This guard keeps walls away from the front left propeller of a 210 g quadcopter and takes a 1.5 m/s hit, 0.24 J. From the craft's centre at ground level (x left, y aft, z up), the rotor stands at (58, -58), its blades 37.5 mm long at z = 43. Two frame stubs, halves of 8 x 6 mm ovals, offer upright seats: one from (51.3, -77) through (55, -91) to (61, -94), z about 30; the other along the outside from (98, -74.5) through (103.2, -50) to (94.3, -9), rising from z = 31 to 42. Round 2.7 mm pockets, open below, cut into these seats at (52.6, -81), (101.4, -40) and (97.2, -20.3), with roofs at z = 29.3, 35 and 39.5. Holes for 1.7 x 5 screws, driven from the rotor's side, cross the seats at (54.5, -89.8, 31) and (98.6, -73, 31.6). Stay within 120 mm of both centre planes. Yearly need: 100.

A hit should bend the guard, not crack it, and a bent one must come off with a screwdriver. I choose PA12, sintered solid and lying flat, so that the layers run round the corner in line with the bending.

The body is a smooth oval ribbon of about 8.5 x 5.5 mm. It passes under the blades near its root, then runs round the corner about 3 mm outside their tips in plan. At each end it thins to a tongue that completes the stub's oval. The long side tongue lies outside its stub, so a side hit presses the joint together.

Three 2.4 mm keys stand on the tongues' faces. More than half of each key's round lies beyond the face, so once it has slid up into its pocket it can't be pulled out sideways. The key tips meet the pocket roofs and set the height. The two screws draw the joints shut and stop the guard from dropping. Their heads sit in the stubs, and 3.3 mm of thread bites in the guard.

The model, in CadQuery:

```python
"""Front guard left."""

from itertools import pairwise

import cadquery as cq

REAR_PAD_TOP = 64
LEAD_IN = 0.3
TOP = cq.Vector(0, 0, 1)
RIBBON = [  # from the front pad round the front corner and up to the rear pad
    (57.5, -58.5, 25.5, 9, 8), (56, -63, 26, 11, 8), (54.5, -67, 27, 8, 6), (53.5, -74, 28, 7.5, 6), (53.5, -84.5, 29.5, 7.5, 6),
    (54.5, -96.5, 31.5, 8, 6), (58.5, -104.5, 32.5, 8.5, 6), (68.5, -102.5, 32, 8.5, 5.5), (82, -96.5, 31.5, 8.5, 5.5),
    (94.5, -86, 31.5, 8.5, 5.5), (101.5, -69, 31, 8, 5.5), (103.5, -49, 32.5, 8, 6), (100.5, -29, 37, 8, 6),
    (91.5, -6.5, 42.5, 8, 6), (79.5, 19, 48, 7.5, 6), (68.5, 41.5, 53, 7.5, 6), (63.5, 49, 56, 7.5, 6.5), (61, 53, 57.5, 10.5, 9), (59, 56.5, 58, 10, 9)]
GUARD_SPANS = range(3, 14)  # the stretches of the ribbon that hold the guard and its seams
STEPS = 4  # loft sections to a stretch
CAGE = 0.535  # a control point's distance from the middle, as a share of the section's size
SEAM = 0.1  # the screws draw it shut; a loop gives 0.5 under a finger, which takes up the scatter of two prints
FRONT_ROOT_SEAM = [(46, -77), (51.3, -77), (52, -84), (55, -91), (61, -94)]  # x, y
FRONT_SIDE_SEAM = [(90, -79), (98, -74.5), (101.7, -65), (103.2, -55), (103.2, -45), (101.5, -34), (98.8, -22), (94.3, -9)]  # x, y
FRONT_SIDE_STEP = (100, -9)
PEG_D = 2.4
PEGS = [((52.6, -81, 29.3), 2.3), ((101.4, -40, 35), 2.3), ((97.2, -20.3, 39.5), 2.3)]  # undercut keys, whose tips set the height
ZONE_PILOT = 1.35
ZONE_CLEAR = 2
ZONE_WELL = 3.6
SHORT = (5, 1.7)  # a screw's length, and the plastic between its head and the seam
ZONE_SCREWS = [  # where the screw crosses the seam, the way to its head, and its size
    ((54.5, -89.8, 31), (0.9, 0.7, 0.2), SHORT), ((98.6, -73, 31.6), (-0.9, 0.35, 0.25), SHORT)]


def sections(rows):
    """Four control points round each row, square to the strut's path."""
    centres = [cq.Vector(*row[:3]) for row in rows]
    runs = [(b - a).normalized() for a, b in pairwise(centres)]
    rings = []
    for centre, row, before, after in zip(centres, rows, runs[:1] + runs, runs + runs[-1:]):
        along = (before + after).normalized()
        high = (TOP - along * along.dot(TOP)).normalized()
        wide = along.cross(high)
        rings.append([centre + (wide * (a * row[3]) + high * (b * row[4])) * CAGE for a, b in ((1, 1), (-1, 1), (-1, -1), (1, -1))])
    return rings


def profile(rings, span, t):
    """The smooth closed section at a share t of the way along a span, as a uniform cubic B-spline."""
    weights = ((1 - t) ** 3 / 6, (3 * t**3 - 6 * t**2 + 4) / 6, (-3 * t**3 + 3 * t**2 + 3 * t + 1) / 6, t**3 / 6)
    corners = []
    for k in range(4):
        corner = cq.Vector(0, 0, 0)
        for weight, ring in zip(weights, rings[span - 1:span + 3]):
            corner = corner + ring[k] * weight
        corners.append(corner)
    edges = []
    for k in range(4):
        a, b, c, d = (corners[(k + step) % 4] for step in (-1, 0, 1, 2))
        edges.append(cq.Edge.makeBezier([
            (a + b * 4 + c) * (1 / 6), (b * 2 + c) * (1 / 3), (b + c * 2) * (1 / 3), (b + c * 4 + d) * (1 / 6)]))
    return cq.Wire.assembleEdges(edges)


def skin(rows, spans):
    """The smooth solid that the control points shape, lofted span by span."""
    rings = sections(rows)
    first, *rest = [cq.Solid.makeLoft([profile(rings, span, step / STEPS) for step in range(STEPS + 1)]) for span in spans]
    return cq.Workplane(obj=first.fuse(*rest, glue=True, tol=1e-5))


def seam(line, height, width=SEAM):
    """The gap along a polyline."""
    runs = [(cq.Vector(*b) - cq.Vector(*a)).normalized() for a, b in pairwise(line)]
    normals = [(a + b).normalized().cross(TOP) * (width / (a + b).Length) for a, b in zip(runs[:1] + runs, runs + runs[-1:])]
    left, right = ([(x + n.x * way, y + n.y * way) for (x, y), n in zip(line, normals)] for way in (1, -1))
    return cq.Workplane("XY").polyline(left + right[::-1]).close().extrude(height)


def peg(tip, length):
    return cq.Workplane("XY", origin=tip).circle(PEG_D / 2).extrude(-length).faces(">Z").chamfer(LEAD_IN)


def screw_hole(at, way, size):
    """Well, clearance hole and pilot, through both pieces at a seam."""
    length, grip = size
    well, clear, pilot = ZONE_WELL / 2, ZONE_CLEAR / 2, ZONE_PILOT / 2
    hole = (
        cq.Workplane("XZ")
        .polyline([(0, ZONE_WELL), (well, ZONE_WELL), (well, 0), (clear, 0), (clear, -grip - SEAM), (pilot, -grip - SEAM - LEAD_IN),
                   (pilot, -length - 0.5), (0, -length - 0.5)])
        .close()
        .revolve(360, (0, 0, 0), (0, 1, 0))
    )
    # Where the head of the screw bears
    normal = cq.Vector(*way).normalized()
    seat = cq.Plane(origin=cq.Vector(*at) + normal * grip, xDir=normal.cross(TOP), normal=normal)
    return cq.Workplane(obj=hole.val().moved(cq.Location(seat)))


def make_front_guard_left():
    # The ribbon, parted at its seams
    ribbon = skin(RIBBON, GUARD_SPANS)
    for line in (FRONT_ROOT_SEAM, FRONT_SIDE_SEAM + [FRONT_SIDE_STEP]):
        ribbon = ribbon.cut(seam(line, REAR_PAD_TOP), clean=False)
    guard = cq.Workplane(obj=max(ribbon.solids().vals(), key=lambda zone: zone.Volume()))

    for tip, length in PEGS:
        guard = guard.union(peg(tip, length), clean=False)
    for at, way, size in ZONE_SCREWS:
        guard = guard.cut(screw_hole(at, way, size), clean=False)
    return guard


result = make_front_guard_left()
```
